The rear end of a 42 mm square stepper motor needs a housing. Heights are from the stack's rear face; the stack's bore is 26 mm.

A bearing, 24 mm outside, lies from 0 to 6 mm and must run true to that bore. Behind it an M25 x 0.75 adjusting ring, 3.1 mm thick, ends 9.55 mm up. Windings, an eight-sided plastic rim and a small board fill the space from 14 mm from the axis out to 18.7 mm at the rim's flats, four of which face the motor's sides, and 20.2 mm at its corners. The board's top lies 5 mm up, its pins reach 5.8 mm, and only the leads reach 6.2 mm.

Four M3 screws on a 31 mm square pull the motor together. Their heads, 5.6 mm wide and 2.4 high, seat 7.2 mm up. Nothing may stand out behind.

Leads leave on one side, 5.6 mm up, through a rubber plug 8.1 mm high. It is 10.4 mm wide at the outside, widens inward by 12° a side and narrows upward by 4° a side. It should be squeezed by 0.8 mm.

The ring can push back with 340 N. We need 2,000 a year, and sister motors will share any tooling.

Shared tooling makes die casting pay, and A380 fills the thin walls and bosses. Only the surfaces that locate something are turned afterwards.

The cap is 9.6 mm long, so ring and screw heads end flush. A hub stands 1 mm into the stack's bore at 25.99 mm diameter. The 24 mm bearing seat is turned in the same set-up as that pilot, so the rotor follows the bore. Behind the seat, 4.1 mm is threaded M25 x 0.75.

Around the hub an eight-sided room, 19.2 mm from axis to wall, clears the rim by about 0.3 mm at the corners and leaves a 2.2 mm floor. Its walls have 2° of draft and the outside 1°.

Each screw head sits in a 6.2 mm pocket with a boss round it; at 340 N a screw takes 85 N. The notch for the rubber plug follows its flanks but is 7.3 mm high, which gives the squeeze. It opens toward the stack, so the cap drops over plug and leads.

CAD program (CadQuery, mm):

```python
"""Rear cap."""

import math
import cadquery as cq

FRAME = 42
MOTOR_L = 34.1
CAP_ROUND = 53.5  # caps and flange across their corners
CAP_BLEND = 1
TIE_PITCH = 31  # NEMA 17 hole square
LEAD_IN = 0.3
M3_CLEAR = 3.4
TIE_SCREW_L = 35
TIE_GRIP = 3.3  # as in any NEMA 17 face, tie screws and mounting screws share the holes: the latter go 3 deep at most
SHEET = 0.5
STATOR_SHEETS = 34
STACK_L = STATOR_SHEETS * SHEET
BORE = 26
POLES = 8
POLE_STEP = 360 / POLES
SHOE_BACK = 14.2
YOKE = 18.8  # from the axis to the inside of the yoke
LINER_PLAY = 0.1
LINER_T = 0.95
CHEEK_IN = SHOE_BACK + LINER_PLAY
RIM_OUT = YOKE - LINER_PLAY
COIL_OUT = RIM_OUT - LINER_T
FRONT_CAP_L = 7.5
REAR_CAP_L = MOTOR_L - FRONT_CAP_L - STACK_L
CAP_FLOOR = 2.2
CAP_ROOM = 19.2  # from the axis to the inside of the wall
CAP_ROOM_BLEND = 2
CAP_ROOT = 0.8
CAP_EDGE = 0.3
DRAFT_OUT, DRAFT_IN = 1, 2
HUB_D = 27
HUB_PILOT_D, HUB_PILOT_H = BORE - 0.01, 1  # enters the stator's honed bore
HUB_RELIEF = 0.2
TIE_SEAT_D, TIE_BOSS_WALL = 6.2, 1.1
TIE_SEAT = TIE_SCREW_L - TIE_GRIP - FRONT_CAP_L - STACK_L  # from the stack to the screw's head
NOTCH_W = 10.4  # for the grommet, at the outside; wider inside, so that the leads can't pull it out
NOTCH_FLARE, NOTCH_DRAFT = 12, 4
NOTCH_H = 7.3
GROMMET_OUT = 21.4
BEARING_D = 24
RING_THREAD = 25
RING_THREAD_L = 4.1  # in the cap


def tan(degrees):
    return math.tan(math.radians(degrees))


def frame_outline(across_corners, blend):
    return (
        cq.Sketch()
        .rect(FRAME, FRAME)
        .circle(across_corners / 2, mode="i")
        .vertices()
        .fillet(blend)
        .reset()
    )


def octagon(apothem):
    return cq.Sketch().regularPolygon(apothem / math.cos(math.pi / POLES), POLES, POLE_STEP / 2)


def tie_cones(bottom_r, top_r, height, z=0):
    """A cone at each of the tie screws, standing on z."""
    cone = cq.Solid.makeCone(bottom_r, top_r, height)
    return (
        cq.Workplane("XY", origin=(0, 0, z))
        .rarray(TIE_PITCH, TIE_PITCH, 2, 2)
        .eachpoint(lambda loc: cone.moved(loc), True)
    )


def cap_shell(length):
    """What both die-cast caps share: z = 0 lies on the stack, and the hub stands out below it into the stator's bore."""
    room, pilot, seat = length - CAP_FLOOR, HUB_PILOT_D / 2, BEARING_D / 2
    mouth = octagon(CAP_ROOM).vertices().fillet(CAP_ROOM_BLEND).reset()
    coil_room = (
        cq.Workplane("XY")
        .placeSketch(mouth)
        .extrude(room, taper=DRAFT_IN)
        .cut(cq.Workplane(obj=cq.Solid.makeCone(HUB_D / 2, HUB_D / 2 + room * tan(DRAFT_IN), room)))
        .faces(">Z")
        .edges()
        .fillet(CAP_ROOT)
    )
    hub_pilot = (
        cq.Workplane("XZ")
        .polyline([(0, HUB_RELIEF), (pilot, HUB_RELIEF), (pilot, LEAD_IN - HUB_PILOT_H), (pilot - LEAD_IN, -HUB_PILOT_H),
                   (seat + LEAD_IN, -HUB_PILOT_H), (seat, LEAD_IN - HUB_PILOT_H), (0, LEAD_IN - HUB_PILOT_H)])
        .close()
        .revolve(360, (0, 0, 0), (0, 1, 0))
    )
    return (
        cq.Workplane("XY")
        .placeSketch(frame_outline(CAP_ROUND, CAP_BLEND))
        .extrude(length, taper=DRAFT_OUT)
        .faces(">Z")
        .edges()
        .chamfer(CAP_EDGE)
        .cut(coil_room)
        .cut(cq.Workplane("XY").circle(CHEEK_IN).extrude(HUB_RELIEF))
        .union(hub_pilot)
    )


def core_tie_holes(length):
    return tie_cones(M3_CLEAR / 2 + length * tan(DRAFT_IN), M3_CLEAR / 2, length)


def notch(height=NOTCH_H):
    """The dovetail in the rear cap's wall that the grommet drops into."""
    half = [(x, NOTCH_W / 2 + (FRAME / 2 - x) * tan(NOTCH_FLARE)) for x in (COIL_OUT, GROMMET_OUT + 1)]
    outline = half + [(x, -y) for x, y in reversed(half)]
    return cq.Workplane("XY").polyline(outline[::-1]).close().extrude(height, taper=NOTCH_DRAFT)


sunk = REAR_CAP_L - TIE_SEAT
boss_r = TIE_SEAT_D / 2 + TIE_BOSS_WALL
cap = (
    cap_shell(REAR_CAP_L)
    # bosses round the screw heads
    .union(tie_cones(boss_r, boss_r + sunk * tan(DRAFT_IN), sunk, TIE_SEAT - TIE_BOSS_WALL))
    .cut(core_tie_holes(TIE_SEAT))
    # seat of the 6901 bearing, and the preload ring's thread
    .faces(">Z")
    .workplane(origin=(0, 0, REAR_CAP_L))
    .cboreHole(BEARING_D, RING_THREAD, RING_THREAD_L)
    .cut(tie_cones(TIE_SEAT_D / 2, TIE_SEAT_D / 2 + sunk * tan(DRAFT_IN), sunk, TIE_SEAT))
    .cut(notch())
)

result = cap
```
